Eight light beams, one for each row of a well plate, have to rise 9 mm apart through a silica window in a reader's heated floor, each under 3 mm wide in a well of 6.6 mm. This part hangs under that floor on M3 threads 42 mm either side of the row's middle, carries the window, 74 x 8 mm, on its top face, and holds eight plano-convex lenses, 6 mm across, 2.6 mm thick and of 10 mm focal length, above eight 1 mm fibre bundles of aperture 0.22 in 3 x 8 mm ferrules. It must pass through an 18 x 100 mm opening in the heater foil, and the 60 mm below the floor must also hold the fibres' 30 mm bends; 800 a year are wanted.

Lens, stop and fibre of each channel share one vertical axis, so the bar is a single block of 14 x 96 x 22 mm with eight stepped bores at 9 mm pitch. The channels then cannot shift against each other.

From the top, each bore has a 6.1 mm lens seat 3 mm deep. A black disc, 6 mm across and 0.2 mm thick with a 3 mm hole, lies in it under the lens as the stop, and the lens stays 0.2 mm below the window. The discs, eight to a bar, are a piece of their own and go in before the lenses. A 5 mm bore follows. The fibre's light spreads to about 7 mm on its way to the lens, and without the stop it would fill the lens, and the beam would be wider than 3 mm in the well.

A 2 mm neck forms the shoulder for the ferrule. It sets the fibre's face 13.2 mm below the lens, beyond the 10 mm focal length, so the beam narrows on its way up. An M3 set screw from the side holds each ferrule, and 2 mm of it stands out for gripping.

The bar is milled from aluminium 6061-T6 and anodised black against stray light, but black alone does not keep the beams under 3 mm. With a plain 3 mm bore as the stop, about three quarters of the fibre's light would meet its wall at less than 13 degrees, and at so flat an angle even a black wall throws much of it on through the lens, to over 4 mm wide in the well. So the bore between lens seat and neck is 5 mm wide, and the thin disc is the stop. Light thrown off the 5 mm wall comes no nearer the axis than 2.5 - (13 x 0.226 - 2) = 1.56 mm, and so misses the hole.

The outermost ray that passes the hole runs from one edge of the fibre to the far edge of the hole. It leaves the lens 1.73 mm off the axis and leans 2 degrees inward. The well's floor is 11 mm above the lens, which the window and the plate's bottom shorten to 10 mm in air. There the ray is 1.73 - 10 x 0.035 = 1.38 mm off the axis, so the beam is about 2.8 mm wide, and narrower above. Below the bar, 38 mm remain for the fibres.

CAD program (FreeCAD, mm):

```python
"""Lens bar."""

import FreeCAD as App
import Part
from FreeCAD import Vector

UP = Vector(0, 0, 1)
DOWN = Vector(0, 0, -1)
LEFT = Vector(-1, 0, 0)
PITCH = {3: 0.5, 4: 0.7, 5: 0.8, 6: 1}
CLEAR = {3: 3.4, 4: 4.5}

WELL_PITCH = 9
CHANNELS, BAR_SCREWS = [(k - 3.5) * WELL_PITCH for k in range(8)], (-42, 42)
BAR_W = 14
BAR_L = 96
LENS_BAR_H = 22
LENS_SEAT = 6.1
LENS_SINK = 3
BEAM_D = 5  # clear of the stop, a 0.2 mm disc with a 3 mm hole under each lens
FERRULE_D, FERRULE_L, PROUD, SHOULDER_D, SHOULDER_L = 3, 6, 2, 2, 2
LENS_BAR_SEATS = [Vector(0, y, FERRULE_L - LENS_BAR_H) for y in CHANNELS]


def block(x0, x1, y0, y1, z0, z1, r):
    box = Part.makeBox(x1 - x0, y1 - y0, z1 - z0, Vector(x0, y0, z0))
    upright = [e for e in box.Edges if e.BoundBox.ZLength > (z1 - z0) / 2]
    return box.makeFillet(r, upright)


def bore(part, d, depth, points, along):
    for point in points:
        part = part.cut(Part.makeCylinder(d / 2, depth, point, along))
    return part


def tapped(part, d, depth, points, along):
    part = bore(part, d, depth, points, along)
    return bore(part, d - PITCH[d], depth + 3 * PITCH[d], points, along)


def ferrule_seats(part, seats, reach):
    """A shoulder sets each fibre's focus, and a set screw holds it."""
    part = bore(part, FERRULE_D, FERRULE_L + PROUD, seats, DOWN)
    part = bore(part, SHOULDER_D, SHOULDER_L, seats, UP)
    taps = [seat + Vector(reach, 0, -FERRULE_L / 2) for seat in seats]
    return tapped(part, 3, reach, taps, LEFT)


bar = block(-BAR_W / 2, BAR_W / 2, -BAR_L / 2, BAR_L / 2, -LENS_BAR_H, 0, r=1)
for d, depth in ((LENS_SEAT, LENS_SINK), (BEAM_D, LENS_BAR_H - FERRULE_L - SHOULDER_L)):
    bar = bore(bar, d, depth, [Vector(0, y, 0) for y in CHANNELS], DOWN)  # pitch 9 of the 96-well plate
bar = ferrule_seats(bar, LENS_BAR_SEATS, BAR_W / 2)
bar = bore(bar, CLEAR[3], LENS_BAR_H, [Vector(0, y, 0) for y in BAR_SCREWS], DOWN)

result = bar.removeSplitter()
Part.show(result)
```
